Grease for the ball nut of this electric cylinder enters at the rod's tip and runs back inside the hollow rod. Your part keeps that grease away from the screw, which turns inside it at up to 3,350 rpm.

Measure rearward from the shoulder on the rod end. A peg of 21.42 mm diameter stands 10 mm back from it. The rod's bore is 28 mm, and the grease needs at least 1 mm all round between it and your part. The screw is 20 mm in diameter.

The ball nut's front face is at 174.4 mm. It has a recess 25.3 mm in diameter and 10 mm deep, where the grease must be sealed off. A 3 mm breathing hole in the recess wall, centred 8 mm in from that face, must stay open to the inside. Rod end, nut and your part move together, and none of the thrust passes through it. Grease pressure reaches 10 bar. Yearly need: 600.

Drawn S235 tube of 25 x 21 mm fits between screw and rod as it comes, so only the ends are turned. It clears the screw by 0.5 mm all round and leaves a 1.5 mm grease passage outside.

The front is bored to 21.5 mm, 11 mm deep, and bonded on the peg. The 0.08 mm difference in diameter is room for the adhesive.

The rear carries a 22 x 1.5 O-ring in a groove 2 mm wide with a 22.9 mm root. In the 25.3 mm recess the gap is 1.2 mm, so the ring is squeezed by 20%. Under the groove the wall is 0.95 mm. Grease at 10 bar gives about 1 x 11.45 / 0.95 = 12 MPa there.

The length is 179.9 mm, which puts the end 5.5 mm into the recess. That covers the seal, stops 1 mm short of the breathing hole and leaves 4.5 mm to the recess floor, so the tube can't jam between its neighbours. It is blackened.

CAD program (OpenSCAD, mm):

```openscad
// Inner tube.

$fn = 96;

CARRIER_END_X = 31;
ROD_X = -6.5;
STROKE = 152.4;
OVERTRAVEL = 2.5;
ROD_THREAD_L = 16;
NECK_L = 5;
PEG_D = 21.5;
PEG_L = 10;
INNER_D = 25;
INNER_BORE = 21;
INNER_GROOVE = 22.9;
INNER_SUNK = 5.5;
BUMPER_T = 4;
BELL_L = 55;
BELL_X = CARRIER_END_X + BUMPER_T + OVERTRAVEL + STROKE;
BELL_END = BELL_X + BELL_L;
NUT_L = 50;
NUT_RING_L = 6;
NUT_X = BELL_END - NUT_RING_L - NUT_L;
INNER_X = ROD_X + ROD_THREAD_L + NECK_L;
INNER_L = NUT_X + INNER_SUNK - INNER_X;

BEVEL = 0.4;
GROOVE_Z = INNER_L - 3.5;
GROOVE_W = 2;

module tube() {
    rotate_extrude()
        polygon([
            // outside, with the groove and the bevelled end
            [INNER_D / 2, 0],
            [INNER_D / 2, GROOVE_Z],
            [INNER_GROOVE / 2, GROOVE_Z],
            [INNER_GROOVE / 2, GROOVE_Z + GROOVE_W],
            [INNER_D / 2, GROOVE_Z + GROOVE_W],
            [INNER_D / 2, INNER_L - BEVEL],
            [INNER_D / 2 - BEVEL, INNER_L],
            // bore, with the bevelled seat of the peg
            [INNER_BORE / 2, INNER_L],
            [INNER_BORE / 2, PEG_L + 1],
            [PEG_D / 2, PEG_L + 1],
            [PEG_D / 2, BEVEL],
            [PEG_D / 2 + BEVEL, 0]
        ]);
}

tube();
```
